Outer cover for the sides and back of a rental robot that gets knocked about; 150 a year. Millimetres: x left, y aft from mid-robot, z from the floor.

It wraps a base of 476 × 570, corners R78, underside at z 32, and meets a deck of 480 × 574, corners R80, at z 217. The front cover ends at y -145. Welded inside the shell are six tabs that screw to the base, and two tabs and two corner gussets that screw to the deck.

Back face, as (x, z):
- battery, 184 wide, slides out below z 163; door screws M4 (±105, 69), (±105, 153)
- charging block, 66 × 16 boss (0, 200), M4 (±46, 200)
- 22 mm controls (-137, 127), (±74, 200), (137, 200)
- Ø45 stop well (-137, 176), M3 29 above and below
- breaker and fuses, 13.4 × 29.4, (127, 144), (149, 144), M3 21 above and below
- M8 aerials (±101, 200)

Left side: the same stop well at y -85, z 150. Lights 12.4 high wrap 70° of both rear corners at z 193.5.

Hard knocks and 150 a year point to sheet steel: it dents where a plastic shell would crack, and it needs no mould. All openings are laser-cut in the flat blank of 1.2 mm DC01, then the two corners are rolled to 78.8 mm inside.

The shell is 185 mm high and fills the space from the base's underside to the deck. It clears the base by 0.8 mm and stops 0.3 mm short of the front cover, so the paint doesn't rub.

The doorway is 192 mm wide, 4 mm more than the battery on each side, and runs from the lower edge to z 169, so there is no sill to lift the pack over. The 48 mm of steel above it ties the two halves together and holds the charging block. Door and block get 5.4 mm holes for clinched nuts, since the sheet is too thin to tap. Upper, lower and front edges are broken by 0.2 mm. So are the edges of the doorway and of both stop wells, on both faces: left as cut, they would be sharp just where hands reach for the pack and the buttons. All this is done before the shell is painted.

The part in CadQuery (millimetres):

```python
"""Shell. The white sides and back. Its z = 0 is the lower edge, 32 above the floor."""

import math
import cadquery as cq

WIDTH, LENGTH, HEIGHT, CORNER_R = 480, 574, 220, 80
SKIRT_Z = 32
VISOR_Y = -145  # the front cover ends here
LIGHT_Z, LIGHT_H, LIGHT_ARC = 193.5, 13, 70
SIDES = (1, -1)  # left, right


def both(*spots):
    """Each spot on the left and on the right."""
    return [(side * x, *rest) for x, *rest in spots for side in SIDES]


def grid(dx, dy, about=(0, 0)):
    return [(about[0] + i * dx / 2, about[1] + j * dy / 2) for j in (-1, 1) for i in SIDES]


def shifted(spots, x, y):
    return [(x + u, y + v) for u, v in spots]


BRUSHED = 0.2  # what brushing takes off the cut edges of the thin covers
SEAM = 0.3  # gap between painted covers
SKIN_T, SHEET_T, BRACKET_T, FRAME_T = 1.2, 2, 3, 4
CLEAR = {3: 3.4, 4: 4.5, 5: 5.5, 6: 6.6, 8: 9}  # ISO 273
CLINCH = {4: (5.4, 7.9, 2), 6: (8.7, 11, 4)}  # self-clinching nuts: hole, body, height
STUD_HOLE = 8.4  # for an M8 x 1 switch or aerial
HALF_W, HALF_L = WIDTH / 2, LENGTH / 2
CORNER_X, CORNER_Y = HALF_W - CORNER_R, HALF_L - CORNER_R
INNER_X, INNER_Y = HALF_W - SKIN_T, HALF_L - SKIN_T
DECK_Z = HEIGHT - BRACKET_T
FLOOR = SKIRT_Z + FRAME_T  # top of the base plate
BATTERY = (184, 144, 125)
BATTERY_Z = FLOOR + SHEET_T
BATTERY_TOP = BATTERY_Z + BATTERY[2]
DOORWAY_W, DOORWAY_TOP, DOORWAY_R = BATTERY[0] + 8, BATTERY_TOP + 6, 10
DOOR_Z = 111
DOOR_SCREWS = grid(210, 84)
CONTACT_Z = 200
CONTACT_BLOCK_SCREWS = both((46, 0))
CONTACT_BOSS = (66, 16, 4)  # it passes through the shell and keeps the lugs off it
CONTACT_R = 5
PANEL_HOLE = 22.3  # IEC 60947-5-1
BUTTON_X = 137
SIDE_STOP = (-85, 150)
PANEL = {"stop": (-BUTTON_X, 176), "reset": (-BUTTON_X, 127), "power": (-74, CONTACT_Z), "release": (74, CONTACT_Z), "socket": (BUTTON_X, CONTACT_Z)}
WELL_D = 45
WELL_SCREWS = [(0, -29), (0, 29)]
BREAKER_WINDOW = (14, 30)
BREAKER_SCREWS = [(0, -21), (0, 21)]
BREAKERS_X = {"breaker": 127, "fuses": 149}
BREAKER_Z = 144
AERIAL_X = 101
AERIAL_Z = CONTACT_Z
END_Y = VISOR_Y + SEAM


def back():
    """The outside of the back, seen from the floor up; its Z points ahead."""
    return cq.Workplane("XZ", origin=(0, HALF_L, -SKIRT_Z))


def window(spots, width, height, r):
    """Cutters for round-cornered openings in the back."""
    return back().pushPoints(spots).rect(width, height).extrude(SKIN_T).edges("|Y").fillet(r)


def light_slot(height):
    """A round-ended slot round one corner."""
    arc = LIGHT_ARC - math.degrees(LIGHT_H / CORNER_R)
    axis = (0, 0, 0), (0, 0, 1)
    sector = (
        cq.Workplane("XZ")
        .moveTo(CORNER_R, 0)
        .rect(10, height)
        .revolve(arc, (0, 0, 0), (0, 1, 0))
        .rotate(*axis, -arc / 2)
    )
    end = cq.Workplane("YZ", origin=(CORNER_R - 5, 0, 0)).circle(height / 2).extrude(10)
    return sector.union(end.rotate(*axis, -arc / 2)).union(end.rotate(*axis, arc / 2))


breakers = [(x, BREAKER_Z) for x in BREAKERS_X.values()]
openings = {PANEL_HOLE: list(PANEL.values()), WELL_D: [PANEL["stop"]], STUD_HOLE: both((AERIAL_X, AERIAL_Z)),
            CLINCH[4][0]: shifted(DOOR_SCREWS, 0, DOOR_Z) + shifted(CONTACT_BLOCK_SCREWS, 0, CONTACT_Z),
            CLEAR[3]: shifted(WELL_SCREWS, *PANEL["stop"]) + [spot for centre in breakers for spot in shifted(BREAKER_SCREWS, *centre)]}

# the rolled cover
shell = (
    cq.Workplane("XY")
    .moveTo(HALF_W, END_Y)
    .lineTo(HALF_W, CORNER_Y)
    .tangentArcPoint((CORNER_X, HALF_L), relative=False)
    .lineTo(-CORNER_X, HALF_L)
    .tangentArcPoint((-HALF_W, CORNER_Y), relative=False)
    .lineTo(-HALF_W, END_Y)
    .lineTo(-INNER_X, END_Y)
    .lineTo(-INNER_X, CORNER_Y)
    .tangentArcPoint((-CORNER_X, INNER_Y), relative=False)
    .lineTo(CORNER_X, INNER_Y)
    .tangentArcPoint((INNER_X, CORNER_Y), relative=False)
    .lineTo(INNER_X, END_Y)
    .close()
    .extrude(DECK_Z - SKIRT_Z)
)
shell = shell.cut(window([(0, 0)], DOORWAY_W, 2 * DOORWAY_TOP, DOORWAY_R))

# upper and lower edges, both ends and the doorway, in one go so that they meet at the corners
doorway = shell.edges("|Z").filter(lambda e: abs(e.Center().x) < DOORWAY_W / 2 + 1)  # the break runs on round its top
shell = shell.edges("<Z or >Z or <Y").add(doorway).chamfer(BRUSHED)

for side, turn in zip(SIDES, (45, 135)):
    light = light_slot(LIGHT_H).rotate((0, 0, 0), (0, 0, 1), turn)
    shell = shell.cut(light.translate((side * CORNER_X, CORNER_Y, LIGHT_Z - SKIRT_Z)))

for d, spots in openings.items():
    shell = shell.cut(back().pushPoints(spots).circle(d / 2).extrude(SKIN_T))
shell = shell.cut(window(breakers, *BREAKER_WINDOW, 1))
shell = shell.cut(window([(0, CONTACT_Z)], CONTACT_BOSS[0] + 2 * SEAM, CONTACT_BOSS[1] + 2 * SEAM, CONTACT_R))

side_well = (
    cq.Workplane("YZ", origin=(INNER_X, SIDE_STOP[0], SIDE_STOP[1] - SKIRT_Z))
    .circle(WELL_D / 2)
    .pushPoints(WELL_SCREWS)
    .circle(CLEAR[3] / 2)
    .extrude(SKIN_T)
)
shell = shell.cut(side_well)

# hands reach into both stop wells
shell = shell.edges("%CIRCLE").filter(lambda e: round(e.radius(), 3) == WELL_D / 2).chamfer(BRUSHED)

result = shell
```
